Paraffin wax melts off slides in a drying oven and drips through windows in a baffle. This tray catches it. Tray and baffle come out upward as one unit, without tools, for cleaning with hot water or solvent.

The tray lies on the oven's flat floor. Between the oven's front wall and its rear plate there are 105 mm. Measure depth from that front wall.

- The baffle is a bridge 103 mm deep, standing from 1 to 104 mm. Its two legs reach the floor, with 174.2 mm between their inner faces. Its underside is 30 mm above the floor.
- The windows lie between 11.5 and 93.5 mm in depth, and start 7 mm in from each leg.
- Warm air enters from the rear through slots that begin 7 mm above the floor, and must flow freely under the baffle.

Air reaches 55 °C. The only load is the wax. One tray goes in each machine, so 200 a year.

The tray has to catch wax under every window and stay out of the air stream. I make it a shallow channel, 174.2 mm wide and 103 mm deep, with only its front and rear edges folded up. The baffle's legs close the two ends and are welded to it. That joins both into one unit and saves two folds and four corners.

The folded edges are 7 mm high. The air slots start at that height, so a higher rear edge would cover them. Inside, 174.2 x 101.2 x 6.1 mm holds about 107 ml of wax.

The floor reaches 7 mm past the windows at the sides and more than 9 mm at front and rear, so drops that run along the baffle's underside a little way still land in the tray.

In depth there is 1 mm of play at each end, which lets the unit lift straight out. The material is 0.91 mm 304 stainless. The oven's floor supports it, and it stands solvent cleaning.

CAD program (FreeCAD, mm):

```python
"""Wax tray, drawn in its place in the machine: y runs to the rear, z up.

The inner face of the oven's front wall is at y = 391.5, the oven's floor at z = 84.
"""

import FreeCAD as App
import Part
from FreeCAD import Vector

LIGHT = 0.91
PITCH_X, PITCH_Y = 98, 120
COLS, ROWS = [150 + PITCH_X * i for i in range(7)], [84 + PITCH_Y * j for j in range(4)]
OVEN_X = (COLS[0] - 42, COLS[1] + 42)
OVEN_Y = (ROWS[3] - 54, ROWS[3] + 54)
OVEN_LOW = 84
WAX_X, WAX_Y = (OVEN_X[0] + 3, OVEN_X[1] - 3), (OVEN_Y[0] + 2.5, OVEN_Y[1] - 2.5)


def block(x0, x1, y0, y1, z0, z1, radius):
    """Box with its two bottom edges along x rounded."""
    box = Part.makeBox(x1 - x0, y1 - y0, z1 - z0, Vector(x0, y0, z0))
    edges = [e for e in box.Edges if e.BoundBox.XLength > 1 and e.CenterOfMass.z < z0 + 0.01]
    return box.makeFillet(radius, edges)


x0, x1 = WAX_X[0] + LIGHT, WAX_X[1] - LIGHT
y0, y1 = WAX_Y

# Folded sheet, open at both ends. Inside radii are one thickness.
outside = block(x0, x1, y0, y1, OVEN_LOW, OVEN_LOW + 7, 2 * LIGHT)
inside = block(x0 - 1, x1 + 1, y0 + LIGHT, y1 - LIGHT, OVEN_LOW + LIGHT, OVEN_LOW + 8, LIGHT)

result = outside.cut(inside)
Part.show(result)
```
